- The last link of a robot arm: carries the tool and houses a small circuit board.
- Datum: the tool face is z = 0, with the joint at z = 35; angles run from the tool's dowel.
- Tool: ISO 9409-1-50-4-M6, with a 63 mm spigot.
- Joint: a pilot 53.88 mm across enters 4 mm. Eight M3 screws on a 64 mm circle, from 22.5° on, come from the joint's side. An M3 set screw at 0°, z = 32, must reach a notch in the pilot.
- Board: 53 mm across, 1.6 mm thick, held by two M3 screws on a 45.5 mm circle at 90° and 270°. It needs 14 mm free above it, and has live solder points under its middle.
- An M8 × 1 panel socket faces sideways at 0°, with a 10 mm hexagon.
- Load: 75 N at the tool face, and up to 45 N m from the joint.
- Stay within 80 mm across.
- 3,000 a year.

Both faces must run true to one axis, so the part is turned from 6061, which also takes threads well. It is 75 mm across.

The tool side follows the standard: a 31.5 mm recess 6 mm deep, four M6 threads 9 mm deep and a 6 mm dowel hole. The 63 mm spigot is 6.5 mm long.

From the joint's side, a 54 mm bore goes 20 mm deep. It centres the pilot and houses the board, which lies on the ledge at its bottom with 14.4 mm free up to the pilot. A pocket 38 mm across and 4 mm deeper keeps the solder points off the metal. Between this pocket and the tool recess 5 mm of metal remain.

The socket needs a flat seat, so one side is milled to 36 mm from the axis. Its hole at z = 21.5 passes through 9 mm of wall into the board's room, with 5 mm of metal between it and the set screw's hole.

CAD program (build123d, mm):

```python
"""Tool flange."""

from collections import namedtuple
from math import cos, radians, sin
from build123d import *

WRIST_STEP = 94.65
TOOL_STEP = 82.3
PITCH = {2: 0.4, 2.5: 0.45, 3: 0.5, 4: 0.7, 5: 0.8, 6: 1, 8: 1.25}
LEAD_IN = 0.4
SLIP = 0.04
PRESS = 0.03
Holes = namedtuple("Holes", "at d depth")


class Bearing(namedtuple("Bearing", "name bore outside width inner")):
    seat = property(lambda b: b.outside - 0.01)  # K7
    journal = property(lambda b: b.bore + 0.01)  # k5


def polar(radius, angle):
    return radius * cos(radians(angle)), radius * sin(radians(angle))


def bolt_circle(diameter, count, start=0):
    return [polar(diameter / 2, start + 360 * k / count) for k in range(count)]


NOSE_WALL = 1.2
LOCK_Z = 3
LOCK_REACH = 2
BOARD_T = 1.6
STROKE = 2.5
FRICTION_T = 0.8
CODE_RING_H = 2.2
CODE_GAP = 1.8
MAGNET_H = 5
TUBE_FLAT = 0.3


class Joint:
    """What follows from the sizes of one joint size."""

    def __init__(j):
        j.r = j.d / 2
        j.seat = j.gear_z + j.gear_l
        j.race_z = j.gear_z + j.spline_h + 1
        j.front_z = j.seat + 1.5
        j.deck = j.plate_z + 2
        j.star_z = j.collar_z + STROKE
        j.hub_top = j.star_z + 5.5
        j.wave_z = j.star_z - FRICTION_T - j.wave_h
        j.ring_z = j.wave_z - j.ring_t
        j.board_z = j.hub_top + 2.5
        j.code_z = j.board_z - CODE_GAP - CODE_RING_H
        j.board_top = j.board_z + BOARD_T
        j.magnet_z = j.board_top + 2.2
        j.magnet_bore, j.magnet_d = j.tube_bearing.bore - 0.5, j.tube_bearing.bore + 11
        j.tube_flat = (j.magnet_bore - SLIP) / 2 - TUBE_FLAT
        j.magnet_screw = Pos(j.tube_flat + 5, 0, MAGNET_H / 2) * Rot(0, 90, 0)
        j.tube_top = j.magnet_z + MAGNET_H + 0.3
        j.cam_seat = j.bearing.bore - 1 + PRESS
        j.plate_r = j.r - 4.5
        j.slide_bore = j.gear_d + 2 * NOSE_WALL + SLIP
        j.rim_plane = Plane.XY.offset(j.rim).rotated((0, -j.slope, 0))
        j.port_plane = Plane((j.port, 0, j.centre), x_dir=(0, 1, 0), z_dir=(1, 0, 0))
        j.port_holes = Holes(bolt_circle(j.bolts, j.count, 180 / j.count), j.screw, 2 * j.screw + 2)
        j.gear_bolts = bolt_circle(j.bolts, j.count, 45 % (360 / j.count))
        j.gear_holes = Holes(j.gear_bolts, j.screw, 2 * j.screw + 0.5)
        j.plate_holes = Holes(bolt_circle(j.stator_d + 7, 4, j.first_plate_screw), 3, 7)
        j.spline_holes = Holes(bolt_circle(j.spline_bolts, j.spline_count, 180 / j.spline_count), j.screw, j.spline_h)
        j.post_angles = [(k + 0.5) * 360 / len(j.pillars) for k in range(len(j.pillars))]
        j.post_holes = Holes([polar(j.post_r, a) for a in j.post_angles], 3, 6)
        j.lock_r = j.pilot_d / 2 - LOCK_REACH
        j.port_clip = polar(j.clip_r, j.way - 3)
        j.pin_at = polar(j.pin_r, j.pin_angle)


class Small(Joint):
    name, rated, peak, momentary = "Small", 11, 28, 54
    d, port_d, centre, blend = 76, 75, 47.3, 14
    port = WRIST_STEP - centre
    rim, slope, top, top_slope, cap_draft, cap_edge, cap_pad = 72, 20, 103, 0, 3, 8, (56, 84)
    post_r, pillars, recess, first_plate_screw = 29.5, (18, 18, 18), 6.8, 45
    screw, count, bolts = 3, 8, 64
    pilot_d, pilot_h, twist, window = 54, 4, 11, (22, 30, 8)
    gear_d, gear_z, gear_l, brim, flex_d, wave_top = 70, 4, 23.5, 2.4, 36, 14  # size 14 strain wave gear
    spline_d, spline_h, spline_bolts, spline_count, gear_screw, flange_screw = 50, 6, 44, 8, 22, 8
    stator_d, stator_bore, stack_z, stack, winding, rotor_bore = 50, 30, 37, 12, 4, 18.5
    bearing, tube_bearing = Bearing("6803", 17, 26, 5, 19.9), Bearing("6701", 12, 18, 4, 14)
    tube_bore, plate_z, collar_z, hub_d, star_d, pin_r, pin_angle, guide_l = 9.5, 54, 63, 21, 34, 19.5, 160, 9
    way, way_r, way_w, land = 11, 19.5, 20, (27.5, 97, 26)
    clutch_d, clutch_newtons, wave_t, wave_h, wave_free = 26, 135, 0.7, 1.5, 2.9  # it slips at 32 to 45 N m of the joint
    ring_groove, ring_t, ring_d = 20, 1.2, 25  # DIN 471 groove
    clip_r, bundle = 29.5, 3
    sockets = {"J1": (21, -35), "J2": (21, 262), "J3": (19.5, 97), "J4": (22, 215)}


SMALL = Small()
TOOL_L = TOOL_STEP - SMALL.centre
TOOL_D = 75
TOOL_ROOM = 20
TOOL_RELIEF = 38
TOOL_SPIGOT, TOOL_RECESS = (63, 6.5), (31.5, 6)  # ISO 9409-1-50-4-M6
TOOL_BOLTS, TOOL_DOWEL = Holes(bolt_circle(50, 4, 45), 6, 9), Holes([(25, 0)], 6, 7)  # ISO 9409-1-50-4-M6
TOOL_BOARD_HOLES = Holes(bolt_circle(45.5, 2, 90), 3, 5.5)
SOCKET_PLANE = Plane((36, 0, 21.5), x_dir=(0, 1, 0), z_dir=(1, 0, 0))
SOCKET_THREAD = 8
SOCKET_FLAT = 14


def outline(corners, plane=Plane.XY):
    """A closed sketch through (u, v) corners; a third number rounds that corner, or chamfers it if negative."""
    with BuildSketch(plane) as sketch:
        with BuildLine():
            Polyline([c[:2] for c in corners], close=True)
        make_face()
        for u, v, size in (c for c in corners if len(c) == 3):
            corner = sketch.vertices().sort_by_distance((u, v, 0))[0]
            fillet(corner, size) if size > 0 else chamfer(corner, -size)
    return sketch.sketch


def turn(corners, mode=Mode.ADD):
    """Revolves (radius, z) corners about the z axis."""
    return revolve(outline(corners, Plane.XZ), Axis.Z, mode=mode)


def circles(plane, at, diameter):
    with BuildSketch(plane) as sketch:
        with Locations(*at):
            Circle(diameter / 2)
    return sketch.sketch


def drill(plane, at, diameter, depth):
    extrude(circles(plane, at, diameter), -depth, mode=Mode.SUBTRACT)


def tap(plane, at, diameter, depth):
    """Blind threads, drilled three pitches deeper."""
    drill(plane, at, diameter, depth)
    drill(plane, at, diameter - PITCH[diameter], depth + 3 * PITCH[diameter])


def level(z):
    return Plane.XY.offset(z)


def underside(z):
    """The plane at z, facing down; its v is -y."""
    return Plane((0, 0, z), x_dir=(1, 0, 0), z_dir=(0, 0, -1))


def lock_plane(radius, z, angle):
    """The plane of a radial hole, facing outward."""
    return Plane((*polar(radius, angle), z), x_dir=(*polar(1, angle + 90), 0), z_dir=(*polar(1, angle), 0))


TOOL_LOCK = lock_plane(SMALL.r, TOOL_L - LOCK_Z, 0)


def tool_flange_section():
    """z = 0 is the tool face."""
    (spigot, step), (recess, deep), ledge = TOOL_SPIGOT, TOOL_RECESS, TOOL_L - TOOL_ROOM
    return [(0, deep), (recess / 2, deep), (recess / 2, 0, -0.5), (spigot / 2, 0, -0.5), (spigot / 2, step), (TOOL_D / 2, step, -1), (TOOL_D / 2, TOOL_L, -LEAD_IN),
            (SMALL.pilot_d / 2, TOOL_L, -LEAD_IN), (SMALL.pilot_d / 2, ledge), (TOOL_RELIEF / 2, ledge), (TOOL_RELIEF / 2, ledge - 4), (0, ledge - 4)]


with BuildPart() as flange:
    turn(tool_flange_section())
    tap(underside(0), *TOOL_BOLTS)
    drill(underside(0), *TOOL_DOWEL)
    tap(level(TOOL_L), *SMALL.port_holes)
    tap(level(TOOL_L - TOOL_ROOM), *TOOL_BOARD_HOLES)
    with BuildSketch(SOCKET_PLANE):
        Rectangle(TOOL_D, SOCKET_FLAT)
    extrude(amount=3, mode=Mode.SUBTRACT)
    drill(SOCKET_PLANE, [(0, 0)], SOCKET_THREAD, 11)
    drill(TOOL_LOCK, [(0, 0)], 3, SMALL.r - SMALL.lock_r)

result = flange.part
```
